This link joins two servos into a robot's thigh. Their cases are 40 × 20 × 39 mm and lie tail to tail. Datum: middle of the first case on its shaft; x to the second shaft, 75 away; z up; shafts along y. Case faces are at y = ±19.5 and z = ±10.

M2 threads at y = −19.5: x 20 and 55 with z ±7.5, x 27.5 and 47.5 with z 0. At y = +19.5: x 12.5, 27.5, 47.5 and 62.5, all with z ±7.5. On that side a 20 mm disc turns round each shaft, 0.5 off the case. Neighbouring forks pass at y = −26.5 and +24.5.

With the leg raised, the hip bracket comes to z = 14.8; the folded shin comes to z = −17. A lead plugs into both cases from below.

Each servo stalls at 1.96 N·m. 3,600 a year.

The lead needs the underside and the threads are on the two ends of the cases, so a channel open below fits: a web on top and a flange down each side. I fold it from 1.5 mm 5052-H32.

The web stands 1.5 mm off the cases, because the inside radius of the bends would otherwise foul their edges. Its top is at z = 13, 1.8 mm under the hip bracket. The channel is 0.2 mm wider than the cases, so they slide in from the ends.

The flange at −y is 40 mm long. The other runs to 56 mm to reach the outer screws, with 11.5 mm radius cut-outs that clear the turning discs by 1.5 mm. If its four screws on one case take the whole stall torque, each carries 1.96 / (4 × 0.0106) = 46 N, or 15 MPa on the sheet.

The upper holes end 1.3 mm from the bend and would be pulled out of round in folding, so all fourteen are drilled afterwards in a jig.

CAD program (FreeCAD, mm):

```python
"""Thigh. A channel over the lift and knee servos; the origin lies on the lift axis."""

import FreeCAD as App
import Part
from FreeCAD import Vector

SHEET = 1.5
CORNER_R = 1
BEND_R = SHEET  # every bend has one thickness of inside radius
M2_HOLE = 2.4
RELIEF = (2 * SHEET, SHEET)  # a slot centred on the edge, beside a bend
FORK_PLAY = 0.2  # every fork and channel over its servo
FEMUR = 75
SERVO_W = 20
SERVO_H = 39
HORN_ROOM = 11.5
TOP_HOLES = [(-20, -7.5), (-20, 7.5), (-27.5, 0)]
REAR_HOLES = [(x, y) for x in (-12.5, -27.5) for y in (-7.5, 7.5)]
THIGH_L, THIGH_SIDE, THIGH_EAR = 40, 20.5, 9.5

THIGH_SERVOS = [(0, -1), (FEMUR, 1)]  # x of the axis, and which way the servo's x points

half = SERVO_H / 2 - BEND_R
left = (FEMUR - THIGH_L) / 2
fold_z = SERVO_W / 2  # both bends end and both flanges begin here
horn_y = -SERVO_H / 2  # inner faces of the flanges
idler_y = SERVO_H / 2 + FORK_PLAY


def bend_arc(y, side, radius):
    """A quarter circle from the flange up to the web, about the bend's axis at y."""
    c = radius * 0.5 ** 0.5
    return Part.Arc(
        Vector(left, y + side * radius, fold_z),
        Vector(left, y + side * c, fold_z + c),
        Vector(left, y, fold_z + radius),
    ).toShape()


def line(y1, z1, y2, z2):
    return Part.LineSegment(Vector(left, y1, z1), Vector(left, y2, z2)).toShape()


# the web with its two bends
y1, y2 = -half, half + FORK_PLAY
inner, outer = BEND_R, BEND_R + SHEET
section = [
    bend_arc(y1, -1, outer),
    line(y1, fold_z + outer, y2, fold_z + outer),
    bend_arc(y2, 1, outer),
    line(y2 + outer, fold_z, y2 + inner, fold_z),
    bend_arc(y2, 1, inner),
    line(y2, fold_z + inner, y1, fold_z + inner),
    bend_arc(y1, -1, inner),
    line(y1 - inner, fold_z, y1 - outer, fold_z),
]
web = Part.Face(Part.Wire(section)).extrude(Vector(THIGH_L, 0, 0))

# horn side, rounded at its two tips
horn_side = Part.makeBox(THIGH_L, SHEET, THIGH_SIDE, Vector(left, horn_y - SHEET, fold_z - THIGH_SIDE))
tips = [e for e in horn_side.Edges if abs(e.Length - SHEET) < 1e-6 and e.CenterOfMass.z < 0]
horn_side = horn_side.makeFillet(CORNER_R, tips)

# idler side, with reliefs beside the bend and room for the horns
idler_side = Part.makeBox(
    FEMUR - 2 * THIGH_EAR, SHEET, THIGH_SIDE, Vector(THIGH_EAR, idler_y, fold_z - THIGH_SIDE)
)
corners = [e for e in idler_side.Edges if abs(e.Length - SHEET) < 1e-6]
idler_side = idler_side.makeFillet(CORNER_R, corners)

relief_x = left + THIGH_L
relief_z = fold_z - (RELIEF[0] - RELIEF[1]) / 2
openings = [
    Part.makeBox(RELIEF[1], SHEET, RELIEF[0] / 2, Vector(relief_x, idler_y, relief_z)),
    Part.makeCylinder(
        RELIEF[1] / 2, SHEET, Vector(relief_x + RELIEF[1] / 2, idler_y, relief_z), Vector(0, 1, 0)
    ),
    Part.makeCylinder(HORN_ROOM, SHEET, Vector(FEMUR, idler_y, 0), Vector(0, 1, 0)),
]
openings += [o.mirror(Vector(FEMUR / 2, 0, 0), Vector(1, 0, 0)) for o in openings]
for opening in openings:
    idler_side = idler_side.cut(opening)

thigh = web.multiFuse([horn_side, idler_side]).removeSplitter()

holes = []
for servo_x, way in THIGH_SERVOS:
    for y, places in ((horn_y - SHEET, TOP_HOLES), (idler_y, REAR_HOLES)):
        for px, pz in places:
            at = Vector(servo_x + way * px, y, way * pz)
            holes.append(Part.makeCylinder(M2_HOLE / 2, SHEET, at, Vector(0, 1, 0)))
thigh = thigh.cut(Part.makeCompound(holes))

result = thigh
Part.show(result)
```
